The rear carriage of an off-road vehicle needs a floor that braces its underside and carries the steering rack. Datum: the floor's front edge, on the centreline.

- It lies between two side plates 570 apart, whose lower edges run 704 back from a bulkhead at the datum.
- Two axle webs, 10 thick, meet it from below at 269 and 359 back. Cross plates stand on it from 211 to 219 and from 556 to 564 back.
- The rack hangs underneath on four M10 threads, 136 and 192 back and 80 either side. It pushes the track rods sideways with up to 9 kN, on a line 55 below the floor's underside.
- The rack's cable, 12 thick, comes down 44 back and 200 to the left, in a grommet for a 36 hole.
- Stones, mud and water hit it from below.
- 25 a year.

The floor is a flat S355 plate of 704 × 570, laser-cut and welded in along its front and sides, so it also ties the side plates, bulkhead and axle webs together. No folds are needed, because those neighbours stiffen it.

It is 4 thick. The grip of four screws holds the rack's 9 kN: tightened to about 25 kN each, with a friction of 0.15, they hold 4 × 25 × 0.15 = 15 kN. The push also tips the rack, as it runs 55 below the floor: 9,000 × 55 / 160 = 3,100 N pulls down on one pair of screws. Take a strip of floor 160 wide, its ends free to turn on the bulkhead and the front axle web, 264 apart. The bulkhead bears 1,170 N of the pull, which bends the strip with 1,170 × 136 = 159,000 N mm at the first screw: 159,000 / (160 × 4² / 6) = 373 MPa, above the yield of 355 MPa. So the floor isn't strong enough as it is held now: the front cross plate only stands on it, and must be welded to it. That shortens the strip to 211. The bulkhead then bears 690 N, and 690 × 136 / (160 × 4² / 6) = 220 MPa, below the yield. The screw holes are 11 for M10, which leaves room to line up the rack after welding. The cable's hole is 36, as its grommet asks.

A window of 130 × 400 lies between the rear axle web and the rear cross plate, where nothing is fastened. It saves 1.6 kg. Its corners have a radius of 30, so that no crack starts there. The laser cuts outline, holes and window in one go, and the plate is powder coated with the welded frame.

CAD program (OpenSCAD, mm):

```openscad
// Rear belly. x points forward, y to the left; the origin lies on the centreline, 396 ahead of the floor's front edge and level with its underside.

$fn = 96;

AXLE_X = 710;
RACK_OFFSET = 150;
RACK_SCREWS = [for (x = [-28, 28], y = [-80, 80]) [x, y]];
FRAME_IN = 285;
BELLY_T = 4;
REAR_BULKHEAD_X = -396;
BELLY_HOLES = [[400, -130], [-440, 200]];
BELLY_HOLE_D = 36;

module rectangle(x0, y0, x1, y1, radius = 0) {
    translate([x0 + radius, y0 + radius])
        offset(r = radius)
            square([x1 - x0 - 2 * radius, y1 - y0 - 2 * radius]);
}

module rack_screws(end, d) {
    for (p = RACK_SCREWS)
        translate([end * (AXLE_X - RACK_OFFSET + p[0]), end * p[1]])
            circle(d = d);
}

module rear_belly() {
    linear_extrude(BELLY_T)
        difference() {
            rectangle(-1100, -FRAME_IN, REAR_BULKHEAD_X, FRAME_IN);
            rack_screws(-1, 11);
            translate(BELLY_HOLES[1])
                circle(d = BELLY_HOLE_D);
            rectangle(-920, -200, -790, 200, 30);
        }
}

rear_belly();
```
